Between a turntable and the heat sink hung beneath it, this part keeps heat from passing except through two Peltier modules. The datum is the sink's centre, with y along the sink and the table's axis at x = −58. The sink's base is 40 x 232 mm; four M3 screws at (±14.4, ±4) draw it up to the table and carry its 0.4 kg. Two heater plates, 15.9 x 88 mm with their length along y, are centred at (−3.5, −72) and (3.5, 72). They stand 2.94 mm below the table, with a 5 mm thick module under each. Their leads leave at the ends nearest y = 0 and run out toward the table's axis. Everything turns inside a ring of 143.3 mm radius about that axis. Heater plates reach 75 °C. 2,000 are needed a year.

The modules need the sink exactly 2.94 + 5 = 7.94 mm below the table, and that is the plate's thickness. Acetal conducts about 0.31 W/m K, so the 5,300 mm² left between table and sink leak 0.2 W for each degree. It also stands 75 °C and is stiff enough to be clamped by screws.

All features are through cuts, so it is laser-cut from sheet; the four 3.4 mm screw holes are drilled.

Each heater plate gets a window with 2 mm to spare at either side. At the inner end the window runs on for 8.5 mm to take the leads, and an 8 mm wide slot leads from there to the edge facing the table's axis. The solid bridge between the windows carries the sink's screws.

The plate is 243 mm long, which leaves 5 mm of material beyond each window. Its corners have an 8 mm radius for a reason: square ones would reach 144.4 mm from the axis and strike the ring, while the rounded ones pass it by 1.9 mm.

The model, in CadQuery:

```python
"""Insulator. It holds a sink off the table; the leads of each stack leave its window toward the hub, at -x."""

import cadquery as cq

CLEAR = {3: 3.4, 4: 4.5}

STATION_Y = -72
HEATER = (15.875, 88, 7.94)
STACK_X = -3.5
INSULATOR = (40, 243)
INSULATOR_T = 7.94
LEAD_ROOM = 8
LEADS_Y = (HEATER[1] + 1 + LEAD_ROOM) / 2
SINK_SCREWS = (28.8, 8)

windows = (
    cq.Workplane("XY")
    .pushPoints([(s * STACK_X, s * (STATION_Y + LEAD_ROOM / 2)) for s in (1, -1)])
    .rect(HEATER[0] + 4, HEATER[1] + 1 + LEAD_ROOM)
    .extrude(INSULATOR_T)
    .edges("|Z")
    .fillet(1)
)

leads = (
    cq.Workplane("XY")
    .pushPoints([(-INSULATOR[0] / 2, s * (STATION_Y + LEADS_Y)) for s in (-1, 1)])
    .rect(INSULATOR[0], LEAD_ROOM)
    .extrude(INSULATOR_T)
)

insulator = (
    cq.Workplane("XY")
    .rect(*INSULATOR)
    .extrude(INSULATOR_T)
    .edges("|Z")
    .fillet(8)
    .cut(windows)
    .cut(leads)
    .faces(">Z")
    .workplane(origin=(0, 0, 0))
    .rarray(*SINK_SCREWS, 2, 2)
    .hole(CLEAR[3])
)

result = insulator
```
